A neon lamp in the handle of a fuse disconnector glows when the fuse has blown. We need the piece that closes the lamp's opening and lets the glow through.

- Seat: a recess with round ends, 13.15 x 5.35 mm at its flat floor, which is the datum. The sloping handle face lies 1.0 ahead of the floor at the lower edge and 1.8 at the upper.
- Centred in the floor, a hole of 10.4 x 2.6 narrows to 10.3 x 2.5 where it meets the lamp room, 5.8 behind the floor.
- The lamp room is 13 wide. The lamp and its supports fill the middle 7.
- A thumb shutting the handle may press on the piece with 80 N.
- Live leads lie behind it, so it must resist flame and stay in place.
- It is fitted by hand from the front, without adjustment.
- 100,000 a year.

The piece has to pass light, take a thumb's push and hold itself in a plain hole. I mould it in red flame-retardant polycarbonate, which passes neon's orange-red light and is tough enough for snap legs.

The lens is 13 x 5.2 and 1.9 thick, with its front edge rounded 0.8. It rests on about 35 mm2 of recess floor, so a thumb gives only 80 / 35 = 2.3 MPa and the legs carry none of it.

Two legs, 1.1 thick, run through the hole near its ends. They leave 8 mm between them for the light and clear the lamp's supports. Their barbs start 5.95 behind the lens, 0.15 past the wall, and hook 0.35 behind it on each side. Going in, a leg strains 1.5 x 1.1 x 0.35 / 5.95² = 1.6%, which polycarbonate stands for a moment.

The mould parts through both legs. The barbs then lie in the outline and need no slide.

The model, in FreeCAD:

```python
"""Window."""

import FreeCAD as App
import Part
from FreeCAD import Vector

WINDOW_SIZE = (13, 5.2)
WINDOW_T = 1.9
WINDOW_HOLE = (10.4, 2.6)
WINDOW_LEG = 5.95

leg, tip = WINDOW_HOLE[0] / 2 - 0.1, WINDOW_LEG + 1.4

r = WINDOW_SIZE[1] / 2
x = WINDOW_SIZE[0] / 2 - r
slot = Part.Wire([
    Part.LineSegment(Vector(-x, 0, -r), Vector(x, 0, -r)).toShape(),
    Part.Arc(Vector(x, 0, -r), Vector(x + r, 0, 0), Vector(x, 0, r)).toShape(),
    Part.LineSegment(Vector(x, 0, r), Vector(-x, 0, r)).toShape(),
    Part.Arc(Vector(-x, 0, r), Vector(-x - r, 0, 0), Vector(-x, 0, -r)).toShape(),
])
window = Part.Face(slot).extrude(Vector(0, -WINDOW_T, 0))
window = window.makeFillet(0.8, [e for e in window.Edges if e.CenterOfMass.y < -WINDOW_T + 0.01])

# barbed legs
leg_t = WINDOW_HOLE[1] / 2 - 0.15
points = [(leg - 1.1, 0), (leg, 0), (leg, WINDOW_LEG), (leg + 0.4, WINDOW_LEG), (leg - 0.2, tip), (leg - 1.1, tip)]
profile = Part.makePolygon([Vector(px, py, -leg_t) for px, py in points + points[:1]])
right = Part.Face(profile).extrude(Vector(0, 0, 2 * leg_t))
left = right.mirror(Vector(0, 0, 0), Vector(1, 0, 0))

result = window.multiFuse([right, left]).removeSplitter()
Part.show(result)
```
